This piece sits behind the doorway of a robot's electronics cabinet, which must keep out dripping water. Measure from the doorway's middle and lower edge.

The doorway is 224 x 490 mm with 12 mm corners. Round it, inside the cabinet, runs a ledge 4 mm thick and 7 mm wide; your part closes its inner side. The door's back lies 4 mm in front of your part.

It must carry:
- a rubber seal, on a track from 2.5 to 11 mm inside the doorway's edge;
- two magnets, 12 mm in diameter and 6 mm long, at ±80 mm and 20 mm up, touching the door;
- the door, 1.3 kg, on two 4 mm pegs at ±40 mm and 20 mm up;
- a cross-batten behind, its ends at ±117 mm. Its two latches, 12 mm across, come forward at ±80 mm and 468 mm up; they are put in from the front, and their collars are 15 mm across.

Leave the widest way in for hands. 100 a year.

Everything here lies in one plane, so the frame is a flat ring, laser-cut from 2 mm DC01. It is welded to the ledge all round, so that water in the seam can't creep behind, and coated with the cabinet.

Outside it follows the ledge, 7 mm beyond the doorway. Inside, the top and sides reach 14 mm past the doorway's edge: the seal's track plus 3 mm. The lower flange reaches 32 mm in, because magnets and pegs need metal round them. What remains is an opening of 196 x 444 mm. Its upper edge is 8 mm above the latches' middle, so their collars pass with 0.5 mm to spare.

The 2 mm thickness suits the magnets: glued into 12.2 mm holes and flush at the back, they stand out 4 mm and meet the door. The pegs hang in 4.5 mm holes, loose enough to lift the door off by hand.

CAD program (FreeCAD, mm):

```python
"""Door frame. Closes the seam from behind and carries the seal; the door hangs in it by two pegs, against two magnets.

x points out through the doorway, y = 0 is its middle, and z counts from the floor: the doorway's lower edge lies at z = 300."""

import FreeCAD as App
import Part
from FreeCAD import Vector

X = Vector(1, 0, 0)
SIDES = (-1, 1)
CLEAR = {2: 2.4, 2.5: 2.9, 3: 3.4, 4: 4.5, 5: 5.5, 6: 6.6, 8: 9}  # ISO 273 medium

SKIN = 1.5
CABINET_BACK = 298
DOOR_Y, DOOR_LOW, DOOR_HIGH, DOOR_R = 112, 300, 790, 12
BATTEN_T = 2
BATTEN_Z = 320
MAGNET_Y = 80
PEG_Y = 40
DOOR_LAP, DOOR_LEDGE_T, DOOR_FLANGE = 7, 4, 14  # the ledge leaves room for the seal and the latches' push
DOOR_SEAT = CABINET_BACK - SKIN - DOOR_LEDGE_T


def rounded_box(x0, x1, y0, y1, z0, z1, r):
    """A box whose four edges along x are rounded."""
    box = Part.makeBox(x1 - x0, y1 - y0, z1 - z0, Vector(x0, y0, z0))
    along_x = [e for e in box.Edges if abs(e.CenterOfMass.x - (x0 + x1) / 2) < 1e-6]
    return box.makeFillet(r, along_x)


frame = rounded_box(DOOR_SEAT - BATTEN_T, DOOR_SEAT,
                    -DOOR_Y - DOOR_LAP, DOOR_Y + DOOR_LAP,
                    DOOR_LOW - DOOR_LAP, DOOR_HIGH + DOOR_LAP, DOOR_R + DOOR_LAP)
cutters = [rounded_box(DOOR_SEAT - BATTEN_T - 1, DOOR_SEAT + 1,
                       DOOR_FLANGE - DOOR_Y, DOOR_Y - DOOR_FLANGE,
                       BATTEN_Z + 12, DOOR_HIGH - DOOR_FLANGE, 3)]
for y, d in ((MAGNET_Y, 12.2), (PEG_Y, CLEAR[4])):
    for side in SIDES:
        cutters.append(Part.makeCylinder(d / 2, BATTEN_T + 2, Vector(DOOR_SEAT - BATTEN_T - 1, side * y, BATTEN_Z), X))

result = frame.cut(cutters)
Part.show(result)
```
